Two earth wires end on the inside of a steel meter box's back, each in its own lug: 40,000 lugs a year.

The lug is held by one M5 x 10 screw with an 11 mm washer 1.2 thick, into a threaded collar that stands 1.4 mm proud of the back and is 6.2 across. The contact must be metal to metal on the sheet around that collar. Wires go up to 4 AWG, about 6 mm across, and come in parallel to the back; an M6 x 10 set screw driven from the front holds them.

Beside one of the places, small stops 0.9 mm high leave a lane 10.5 wide, from 9.3 to 14.2 mm away from the screw. They are there to keep the lug from swinging, so use them. At the other place a side wall stands 11.8 from the screw.

The shape is an L in side view: a flat tang for the fixing screw and an upright barrel for the wire. Sawing it 10 mm wide from a 6061-T6 extrusion gives both at once, and that width fits the 10.5 lane with 0.25 mm a side. Tin plating protects the contacts.

The tang is 5 thick. Its underside is drilled out 7 mm wide and 1.8 deep, so it passes over the 1.4 mm collar and sits flat on the sheet. The screw still reaches 10 - 1.2 - 5 = 3.8 mm past the sheet's face, so it passes right through the collar.

The barrel's middle is 10.5 from the screw, which places it between the stops and 0.5 mm clear of the washer. It is 19 high, with a 7 mm bore centred 9 up, which keeps it above the tang. Over the bore 6.5 mm of metal remains for the set screw's thread.

The part in CadQuery (millimetres):

```python
"""Earth lug."""

import cadquery as cq

M5_CLEAR = 5.5
COLLAR_CLEAR = 7
EARTH_W, EARTH_TANG, EARTH_BARREL, EARTH_H, EARTH_AT = 10, (5, 5), 9, 19, -10.5
EARTH_BORE, EARTH_BORE_OUT, EARTH_SET, EARTH_RELIEF = 7, 9, (6, 10), 1.8  # to 4 AWG


def earth_section():
    back, front = EARTH_AT - EARTH_BARREL / 2, EARTH_AT + EARTH_BARREL / 2
    return [
        (back, 0),
        (EARTH_TANG[0], 0),
        (EARTH_TANG[0], EARTH_TANG[1]),
        (front, EARTH_TANG[1]),
        (front, EARTH_H),
        (back, EARTH_H),
    ]


lug = (
    cq.Workplane("YZ")
    .polyline(earth_section())
    .close()
    .extrude(EARTH_W / 2, both=True)
    .edges("|X")
    .fillet(0.4)
)
lug = lug.cut(cq.Workplane("XY").circle(M5_CLEAR / 2).extrude(EARTH_H))

# drilled out for the back's collar
relief = (
    cq.Workplane("XZ")
    .polyline([
        (0, 0),
        (COLLAR_CLEAR / 2, 0),
        (COLLAR_CLEAR / 2, EARTH_RELIEF),
        (0, EARTH_RELIEF + 0.3 * COLLAR_CLEAR),
    ])
    .close()
    .revolve(360, (0, 0), (0, 1))
)
lug = lug.cut(relief)

bore_at = (0, EARTH_AT, EARTH_BORE_OUT)
bore = (
    cq.Workplane("XZ", origin=bore_at)
    .circle(EARTH_BORE / 2)
    .extrude((EARTH_BARREL + 2) / 2, both=True)
)
set_screw = cq.Workplane("XY", origin=bore_at).circle(EARTH_SET[0] / 2).extrude(EARTH_H)
lug = lug.cut(bore).cut(set_screw)

result = lug
```
